Design the underside of a small quadcopter: it covers the electronics and guides their cooling air. 5,000 a year. Datum: the floor under the rotors' centre; y to the tail, z up.

- Frame: underside at z = 19.4, rising from y = -14 to z = 24.6 at y = -36. Posts of 2.8 mm at x = ±15.2, y = -10.4 and 36.8 end at z = 13.9, with 1.1 mm pilot holes.
- Rubber dampers round the posts carry the flight board, underside at z = 16.4, and need seats at z = 14.5.
- Blower: 20 x 20 x 4 mm, centred at y = 31.5, 15 l/min, 12 mm inlet below, screw holes at (±8.3, 39.8). Fins 22.7 mm wide from y = -4 to 20 reach down to z = 7.9.
- Sensors look down at (-6.5, -15) and (0.9, -15). A camera 13.2 mm wide at x = 7.6, y = -34 also looks down.
- USB-C plugs, 12.35 x 6.5 mm, enter the tail at x = ±7, z = 14.8.
- A 6 mm wide button works through the side at x = -20, y = 9.5, from z = 16.4 up to the frame.
- A 20 g payload clips on. Keep 5 mm off the floor.

Fins and blower reach lower than the other electronics, so only a central duct drops to z = 6.4; the rest of the belly stays at 9.3 or higher. The cover is moulded PC-ABS with a 0.95 mm wall.

Five slots under the blower measure about 80 mm², but its casing lies flat on the duct's floor and covers their ends. About 65 mm² opens into its 12 mm inlet, so 15 l/min enters at nearly 4 m/s. Six slots in the duct's ramped front let it out.

Four wells bring the screw seats up to the posts. Their rims stand 0.6 mm above the posts' ends, at z = 14.5, and seat the dampers. Two bosses take the blower's screws.

The USB windows measure 12.5 x 6.6 mm and need slides, since the mould opens downward. The button's notch is open at the top, so the button drops in before the frame closes it. Round windows serve the sensors, and a notch 15.4 mm wide clears the camera. Small side catches take the payload.

The model, in build123d:

```python
"""Belly cover."""

import functools
import math
from build123d import *

DRAFT = 0.6
SHUT_OFF = 3  # the lean of the edges along which a mould's halves shut on each other
HALF = 21.8
NOSE_Y = -43.4
NOSE_R = 110
CORNER_R = 6
SPLIT_Z, CHIN_Z = 19.4, 24.6  # where the frame meets the cover: at the battery bay, at the nose
SPLIT_Y, CHIN_Y = -14, -36
TAIL_Y = 46.4
POSTS = [(x, y) for x in (-15.2, 15.2) for y in (-10.4, 36.8)]
POST_D, POST_Z = 2.8, 13.9
PILOT_D, CLEAR_D, HEAD_ROOM_D, BOSS_D = 1.1, 1.6, 3.2, 3.0  # for 1.4 thread-forming screws
CAMERA_X = 7.6
NOTCH_W = 15
LUG_L = 13
BELLY_Z, BELLY_HALF, BELLY_LEAN, BELLY_R, BELLY_WALL = 9.3, 21.35, 3, 4.5, 0.95
BELLY_KNEE_Y, BELLY_NOSE_Z, BELLY_KNEE_R = -14.5, 20.8, 25
BELLY_NOTCH_Y = -26.6  # the camera looks down through it
WELL_D, WELL_SEAT_Z, WELL_LIP = 6.1, 12.9, 0.6
DUCT_HALF, DUCT_YS, DUCT_Z, DUCT_RAMP, DUCT_R = 12.8, (-5.5, 42.9), 6.4, 35, 1.4  # it holds the blower and the fins
INLET_SLOTS, INLET_W = [(-5.4, 8), (-2.7, 12), (0, 13), (2.7, 12), (5.4, 8)], 1.6  # x, length
OUTLET_XS, OUTLET_YS, OUTLET_W = (-8.75, -5.25, -1.75, 1.75, 5.25, 8.75), (-10.4, -4.4), 2.4
FLOW_AT, FLOW_WINDOW_D = (-6.5, -15), 6.4
RANGE_AT, RANGE_WINDOW_D = (0.9, -15), 6
USB_X, USB_Y, USB_WINDOW = 7, 44.5, (12.5, 6.6)  # room for a USB-C plug's body of 12.35 x 6.5
BUTTON_Y = 9.5
BUTTON_W = 6
BUTTON_Z = 16.4
BUTTON_PAD_X = -20.15
STOP_RIB_X, STOP_RIB_YS, STOP_RIB_GAP = -17.2, (BUTTON_Y - 5, BUTTON_Y + 5), 0.5  # they catch the damped flight board beside the button
BELLY_LUG_Y = -1  # catches for the lower payload, between the sensors and the air inlet
BOARD_Z = 16.4
USB_Z = BOARD_Z - 1.6
BLOWER = (20, 20, 4)
BLOWER_Y = 31.5
BLOWER_EAR = 0.8
BLOWER_Z, BLOWER_SCREWS = DUCT_Z + BELLY_WALL, [(-8.3, 8.3), (8.3, 8.3)]


def slope(degrees):
    return math.tan(math.radians(degrees))


def pad(x0, x1, y0, y1, z0, z1, draft=DRAFT, r=0):
    """A block that has its sizes at z0 and leans in toward z1."""
    lean = abs(z1 - z0) * slope(draft)
    with BuildPart() as block:
        for z, less in ((z0, 0), (z1, lean)):
            with BuildSketch(Plane.XY.offset(z)):
                with Locations(((x0 + x1) / 2, (y0 + y1) / 2)):
                    if r:
                        RectangleRounded(abs(x1 - x0) - 2 * less, abs(y1 - y0) - 2 * less, r - less)
                    else:
                        Rectangle(abs(x1 - x0) - 2 * less, abs(y1 - y0) - 2 * less)
        loft(ruled=True)
    return block.part


def peg(x, y, d, z0, z1, draft=DRAFT):
    """A round boss or core pin that has its diameter at z0 and tapers toward z1."""
    plane, high = Plane((x, y, z0), z_dir=(0, 0, math.copysign(1, z1 - z0))), abs(z1 - z0)
    return Solid.make_cone(d / 2, d / 2 - high * slope(draft), high, plane) if draft else Solid.make_cylinder(d / 2, high, plane)


def across(points, plane=Plane.YZ, half=120, rounds=()):
    """A profile run through the product both ways; rounds: (corner, radius)."""
    with BuildPart() as prism:
        with BuildSketch(plane) as profile:
            with BuildLine():
                Polyline(*points, close=True)
            make_face()
            for corner, radius in rounds:
                fillet(profile.vertices().sort_by_distance((*points[corner], 0))[0], radius)
        extrude(amount=half, both=True)
    return prism.part


def both_sides(shape):
    return [shape, shape.mirror(Plane.YZ)]


def plan(z, half, nose, corner, tail=60, tail_corner=0):
    """The body seen from above: straight sides and a bowed nose."""
    cheek = nose + NOSE_R - math.sqrt(NOSE_R**2 - half**2)
    with BuildSketch() as sketch:
        with BuildLine():
            Polyline((half, cheek), (half, tail), (-half, tail), (-half, cheek))
            ThreePointArc((-half, cheek), (0, nose), (half, cheek))
        make_face()
        fillet(sketch.vertices().group_by(Axis.Y)[0], corner)
        if tail_corner:
            fillet(sketch.vertices().group_by(Axis.Y)[-1], tail_corner)
    return sketch.face().translate((0, 0, z))


def under_split(lift=0.0):
    """All that lies below the seam between the frame and the belly cover."""
    return across([(-70, CHIN_Z + lift), (CHIN_Y, CHIN_Z + lift), (SPLIT_Y, SPLIT_Z + lift), (70, SPLIT_Z + lift), (70, -20), (-70, -20)])


@functools.cache
def belly_skin(inset=0.0):
    """The underside without its duct, or the room that lies inset inside it."""
    high, low = CHIN_Z + 3 + inset, BELLY_Z - 2
    out = lambda z: (z - SPLIT_Z) * slope(BELLY_LEAN) - inset
    rise = (BELLY_NOSE_Z - BELLY_Z) / (BELLY_KNEE_Y - NOSE_Y)
    knee = BELLY_KNEE_Y + inset * math.tan(math.atan(rise) / 2)
    with BuildPart() as skin:
        loft([plan(z, BELLY_HALF + out(z), NOSE_Y + 0.2 - out(z), CORNER_R + out(z), TAIL_Y - 0.2 + out(z), 5.6 + out(z)) for z in (low, high)], ruled=True)
        add(across([(knee - 32, BELLY_Z + inset + 32 * rise), (knee, BELLY_Z + inset), (70, BELLY_Z + inset), (70, 40), (knee - 32, 40)], rounds=[(1, BELLY_KNEE_R - inset)]), mode=Mode.INTERSECT)
        under = [f for f in skin.faces() if f.normal_at().Z < -0.8]
        fillet([e for f in under for e in f.edges() if sum(e in g.edges() for g in under) == 1], BELLY_R - inset)
    return skin.part


def belly_notch():
    return pad(CAMERA_X - NOTCH_W / 2 - 0.2, CAMERA_X + NOTCH_W / 2 + 0.2, -60, BELLY_NOTCH_Y, BELLY_Z, CHIN_Z + 2, r=1.2)


def duct_skin(inset=0.0):
    """The air duct under the belly, or the room that lies inset inside it; its front is a ramp."""
    low, high = DUCT_Z + inset, BELLY_Z + 2.5 + inset
    knee = DUCT_YS[0] + inset * slope(DUCT_RAMP / 2)
    with BuildPart() as duct:
        add(pad(inset - DUCT_HALF, DUCT_HALF - inset, DUCT_YS[0] - 20, DUCT_YS[1] - inset, low, high, -BELLY_LEAN, DUCT_R + 2 - inset))
        add(across([(knee, low), (70, low), (70, high), (knee - (high - low) / slope(DUCT_RAMP), high)], rounds=[(0, 4 - inset)]), mode=Mode.INTERSECT)
        under = [f for f in duct.faces() if f.normal_at().Z < -0.7]
        fillet([e for f in under for e in f.edges() if sum(e in g.edges() for g in under) == 1 and e.center().Z < high - 0.1], DUCT_R - inset)
    return duct.part


def belly_openings():
    """Air inlet and outlet, and the sensors' windows."""
    holes = [pad(x - INLET_W / 2, x + INLET_W / 2, BLOWER_Y - long / 2, BLOWER_Y + long / 2, DUCT_Z - 1, DUCT_Z + BELLY_WALL + 0.2, 1, INLET_W / 2 - 0.05) for x, long in INLET_SLOTS]
    holes += [pad(x - OUTLET_W / 2, x + OUTLET_W / 2, *OUTLET_YS, DUCT_Z - 1, BELLY_Z + BELLY_WALL + 0.2, 1, 0.8) for x in OUTLET_XS]
    return holes + [peg(*FLOW_AT, FLOW_WINDOW_D, BELLY_Z - 1, BELLY_Z + 3, 1), peg(*RANGE_AT, RANGE_WINDOW_D, BELLY_Z - 1, BELLY_Z + 3, 1)]


def screw_wells():
    return [peg(x, y, HEAD_ROOM_D + 0.1, BELLY_Z - 1, WELL_SEAT_Z) for x, y in POSTS]


def usb_window(x, reach=8):
    with BuildPart() as window:
        with BuildSketch(Plane.XZ.offset(-USB_Y + 2)):
            with Locations((x, USB_Z)):
                RectangleRounded(*USB_WINDOW, 2.2)
        extrude(amount=-reach, taper=-DRAFT)
    return window.part


def button_notch():
    return pad(-HALF - 2, BUTTON_PAD_X + 0.5, BUTTON_Y - BUTTON_W / 2 - 0.15, BUTTON_Y + BUTTON_W / 2 + 0.15, BUTTON_Z - 0.15, SPLIT_Z + 1, -SHUT_OFF)


with BuildPart() as inside:
    add(pad(CAMERA_X - NOTCH_W / 2 - 1.3, CAMERA_X + NOTCH_W / 2 + 1.3, -60, BELLY_NOTCH_Y + 1.05, BELLY_Z, CHIN_Z + 2, r=2.2))
    add([peg(x, y, WELL_D + 0.1, BELLY_Z, POST_Z + WELL_LIP) for x, y in POSTS])
    add(pad(-HALF - 1, BUTTON_PAD_X + 0.05, BUTTON_Y - BUTTON_W / 2 - 1.6, BUTTON_Y + BUTTON_W / 2 + 1.6, BUTTON_Z - 5, CHIN_Z, 0.5))
    for y in STOP_RIB_YS:
        add(pad(-HALF - 1, STOP_RIB_X, y - 0.55, y + 0.55, BELLY_Z, BOARD_Z - STOP_RIB_GAP))
with BuildPart() as belly:
    add([belly_skin(), duct_skin()])
    add(both_sides(pad(BELLY_HALF - 1.5, BELLY_HALF + 1.1, BELLY_LUG_Y - LUG_L / 2 + 2, BELLY_LUG_Y + LUG_L / 2 - 2, SPLIT_Z, SPLIT_Z - 1.6, 3, 1)))
    add([belly_skin(BELLY_WALL), duct_skin(BELLY_WALL)], mode=Mode.SUBTRACT)
    add([feature & belly_skin(BELLY_WALL / 2) for feature in inside.solids()])
    add(under_split(), mode=Mode.INTERSECT)
    add([belly_notch(), button_notch(), usb_window(USB_X), usb_window(-USB_X), *belly_openings(), *screw_wells()], mode=Mode.SUBTRACT)
    for x, y in POSTS:
        add([peg(x, y, POST_D + 0.35, POST_Z + WELL_LIP, POST_Z, 8), peg(x, y, CLEAR_D, POST_Z, WELL_SEAT_Z, 0)], mode=Mode.SUBTRACT)
    for x, y in BLOWER_SCREWS:
        add(peg(x, BLOWER_Y + y, BOSS_D, BLOWER_Z - 0.1, BLOWER_Z + BLOWER[2] - BLOWER_EAR))
        add(peg(x, BLOWER_Y + y, PILOT_D + 0.06, BLOWER_Z + BLOWER[2] - BLOWER_EAR, BLOWER_Z - 0.4, 0.5), mode=Mode.SUBTRACT)

result = belly.part
```
